Fourteen magnets circle the stator of a drone motor, and this ring backs them: it carries the flux from each to the next and holds them against spin. Lengths are from its end at the cap.

The cap's spigot, 44.15 mm in diameter, enters by 1.8 mm, and fingers on it reach in to 4.8 mm between the magnets. Its shoulder bears on the ring's end. The magnets follow, from 1.8 to 13.8 mm. Their curved backs have a radius of 22.05 mm and need a thin bond line. Each weighs 0.77 g and sends about 38 µWb each way round the ring. The motor's fixed rim begins at 15.4 mm. The gap to it lets in the cooling air but must stop a 1 mm probe.

Outside, there is room up to 55 mm diameter, but every gram counts. Top speed is 10,600 rpm, out in the rain. Plan for 3,000 a year.

Flux sizes this ring, not strength. A wall of 1.6 mm over a length of 14.7 mm carries 38 µWb at 38 / (1.6 x 14.7) = 1.6 T, which low-carbon steel still bears well. A wall of 1.2 mm would be driven to 2.2 T and saturate, and a thicker one only adds mass. At top speed each magnet pulls outward with 20 N. With the ring's own mass that makes a hoop stress of only about 7 MPa.

S235 tube is turned inside and outside in one set-up, so that the wall is even and the ring balanced. It is then zinc plated and painted outside against rain.

The bore is 44.2 mm, which leaves 0.05 mm behind the magnets for adhesive. The length leaves 0.7 mm to the fixed rim. A 0.3 mm chamfer inside the cap end leads the spigot in, and the open end has one on its outer edge.

The part in OpenSCAD (millimetres):

```openscad
// Rotor ring. z = 0 is the open end; the cap end, from which the brief measures, is at z = 14.7.

$fn = 192;

MOTOR_D = 47.4;
LEAD_IN = 0.3;
RING_LENGTH = 14.7;
RING_BORE = 44.2;  // a wall of 1.6 carries the warm magnets' flux at 1.6 T, below the steel's knee

module section() {
    polygon([
        [RING_BORE / 2, 0],
        [MOTOR_D / 2 - LEAD_IN, 0],
        [MOTOR_D / 2, LEAD_IN],
        [MOTOR_D / 2, RING_LENGTH],
        [RING_BORE / 2 + LEAD_IN, RING_LENGTH],
        [RING_BORE / 2, RING_LENGTH - LEAD_IN]
    ]);
}

module ring() {
    rotate_extrude() section();
}

ring();
```
